A servo motor's 7.5 mm power lead passes through the front wall of a plastic outlet cover, and the gap must be closed against coolant splash. Taking the lead's centre as datum, the wall is 2 mm thick and has a notch with a round top 9.6 mm wide, open below and widening by 3° a side. It ends 5.7 mm under the centre on a flat rubber gasket. The cover comes down over the lead from above; its roof inside is 5 mm over the centre. Behind the wall there are 2 mm of free length before a cord clamp, which takes the main pull, but the lead can still shift a little both ways. 50,000 a year are needed.

The cover closes from above, so the bush has the notch's own U shape and is wedged as the cover comes down. NBR takes coolant and oil, and a shut mould forms it in one piece.

In the wall it is 0.25 mm larger than the notch on each side. Over the lead that presses 1.3 mm of rubber to 1.05 mm, about a fifth, and closes the 7.5 mm bore on the jacket. Its flat foot stands on the gasket.

Two edges hold it in place. Inside, a flange 13 mm wide and 1.5 mm thick reaches from gasket to roof and keeps a pull from drawing it out. Outside, an 11 mm collar, 1.2 mm long, overlaps the notch by 0.7 mm a side, so the lead can't push it in. The flange leaves 0.5 mm before the cord clamp.

The model, in build123d:

```python
"""Power bush. z runs out along the lead, from the inner face of the cover's wall."""

import math
from build123d import *

FRAME = 60
DRAFT = 1.5
BOX_H = 12.7
BOX_WALL = 2
GASKET_FITTED = 0.8
BOX_Z = FRAME + GASKET_FITTED
LEAD_Z = 66.5
BUSH_W, BUSH_FLANGE_W, BUSH_FLANGE_T, BUSH_PROUD, BUSH_SQUEEZE = 9.6, 13, 1.5, 1.2, 0.25
BUSH_COLLAR_D = 11  # outside the wall, so that the lead can't push the bush in
POWER_D = 7.5


def polar(radius, angle):
    return radius * math.cos(math.radians(angle)), radius * math.sin(math.radians(angle))


def lean(depth, angle=DRAFT):
    return depth * math.tan(math.radians(angle))


def bush_outline(width):
    """The U of the notch in the outlet's front wall, about the lead."""
    drop = LEAD_Z - BOX_Z
    with BuildSketch() as outline:
        with BuildLine():
            left, right = polar(width / 2, 177), polar(width / 2, 3)
            foot = right[0] + lean(drop + right[1], 3)
            ThreePointArc(right, (0, width / 2), left)
            Polyline(left, (-foot, -drop), (foot, -drop), right)
        make_face()
    return outline.sketch


drop, roof = LEAD_Z - BOX_Z, BOX_Z + BOX_H - BOX_WALL - LEAD_Z
with BuildPart() as bush:
    extrude(bush_outline(BUSH_W + 2 * BUSH_SQUEEZE), BOX_WALL)
    with BuildSketch():
        with Locations((0, (roof - drop) / 2)):
            Rectangle(BUSH_FLANGE_W, roof + drop)
    extrude(amount=-BUSH_FLANGE_T)
    with BuildSketch(Plane.XY.offset(BOX_WALL)):
        Circle(BUSH_COLLAR_D / 2)
    extrude(amount=BUSH_PROUD)
    Hole(POWER_D / 2)

result = bush.part
```
